Two circuit boards on a crawler's arm carrier need a dry tube round them, in sea water to 150 m.

A cap closes each end. The caps' flanges stand 131 apart. Each cap has a round spigot for a 66 mm bore, 8.5 long with a 2 mm O-ring, and four M3 screws at 90 degrees on a radius of 35.8, which reach 8 into the tube. Each cap carries a board 54 x 34, centred on the axis.

The caps' feet hold the assembly on its mounting plate, so the tube bears only the water. Keep it within 40 of the axis, where the plate begins. Make it light, as it sits on a slewing arm; 12 a year.

Water pressure from outside is the only load, and a round tube bears it in plain compression. I turn it from 6061 tube, 78 outside and 131 long, and anodise it.

The ends need a 6 mm wall, since the M3 threads lie in it on a radius of 35.8: 1.3 mm stays inside them and 1.7 outside. Between the ends that much metal is wasted. From 12.5 mm in, the bore opens to 72, which halves the wall to 3 mm. The threaded holes end before that, so they can't break into the room. At 150 m the thin part sees 1.5 x 39 / 3 = 20 MPa.

The 66 mm lands at both ends are the sealing bores for the caps. A chamfer at each mouth leads the O-ring in without cutting it. The boards' corners lie 32 from the axis, so they pass the lands.

The model, in build123d:

```python
"""Canister."""

from functools import cache
from math import cos, radians, sin, tan
from build123d import *

Z = Vector(0, 0, 1)
CUT = Mode.SUBTRACT
PITCH = {2: 0.4, 2.5: 0.45, 3: 0.5, 4: 0.7, 5: 0.8, 6: 1, 8: 1.25, 11.11: 1.27, 24: 1.5}
LEAD_IN = 0.5
CAN_Y = (-85, 70)
CAN_D = 78
CAN_BORE = 66
CAN_CAP_T = 12
CAN_SCREW_R = 35.8


def polar(r, count, start=0):
    """Points evenly spaced on a circle."""
    return [(r * cos(radians(start + 360 * k / count)), r * sin(radians(start + 360 * k / count))) for k in range(count)]


def at_z(z, points):
    return [(x, y, z) for x, y in points]


def shape(*corners):
    """A flat face from corners (x, y), or (x, y, radius) where they are rounded."""
    face = Face(Wire.make_polygon([c[:2] for c in corners]))
    for x, y, r in (c for c in corners if len(c) > 2 and c[2]):
        face = face.fillet_2d(r, [face.vertices().sort_by_distance((x, y, 0))[0]])
    return face if face.normal_at().Z > 0 else -face


def chamfered(corners):
    """(radius, z) of an outline given as (diameter, z), or (diameter, z, chamfer)."""
    points, out = [Vector(c[0] / 2, c[1]) for c in corners], []
    for k, corner in enumerate(corners):
        sides = (points[k - 1], points[(k + 1) % len(points)])
        out += [points[k] + (q - points[k]).normalized() * corner[2] for q in sides] if len(corner) > 2 else [points[k]]
    return [(p.X, p.Y) for p in out]


def turned(*corners, mode=Mode.ADD):
    """A body of revolution about z."""
    revolve(Plane.XZ * shape(*chamfered(corners)), Axis.Z, mode=mode)


def hole_body(d, depth, kind, through, head, sink):
    """The room of one hole, along +z from its mouth."""
    r, top = d / 2, head[1] if head else 0
    outline = [(0, 0)] + ([(head[0] / 2, 0), (head[0] / 2, top)] if head else [])
    mouth = sink / 2 if sink else r + LEAD_IN if kind == "seat" else r
    outline += [(mouth, top), (r, top + mouth - r)] if mouth > r else [(r, top)]
    outline.append((r, depth))
    if not through and kind in ("tap", "ream"):
        r, depth = (r - PITCH[d] / 2, depth + 1.6 * PITCH[d]) if kind == "tap" else (r - 0.1, depth + 0.6)
        outline += [(r, outline[-1][1]), (r, depth)]
    outline.append((0, depth if through or kind in ("seat", "flat") else depth + r * tan(radians(20))))
    return Solid.revolve(Plane.XZ * shape(*outline), 360, Axis.Z)


def hole(points, way, d, depth, kind="drill", through=False, head=None, sink=0):
    """Holes from these points into the piece. kind: drill, flat (flat-bottomed), tap, ream or seat (bored, with a lead-in)."""
    room = hole_body(d, depth, kind, through, head, sink)
    add([Plane(p, z_dir=way) * room for p in points], mode=CUT, clean=False)


def tapped(m, points, way, depth, through=False):
    hole(points, way, m, depth, "tap", through)


CAN_L = CAN_Y[1] - CAN_Y[0] - 2 * CAN_CAP_T


def waist(bore, length):
    """The corners of a tube's bore where it is relieved between the screws of its two ends"""
    return [(bore, length - 12.5), (bore + 6, length - 12.5), (bore + 6, 12.5), (bore, 12.5)]


@cache
def make_canister():
    with BuildPart() as tube:
        turned((CAN_BORE, 0, 0.6), (CAN_D, 0, 0.3), (CAN_D, CAN_L, 0.3), (CAN_BORE, CAN_L, 0.6), *waist(CAN_BORE, CAN_L))
        tapped(3, at_z(0, polar(CAN_SCREW_R, 4, 45)), Z, 9)
        tapped(3, at_z(CAN_L, polar(CAN_SCREW_R, 4, 45)), -Z, 9)
    return tube.part


result = make_canister()
```
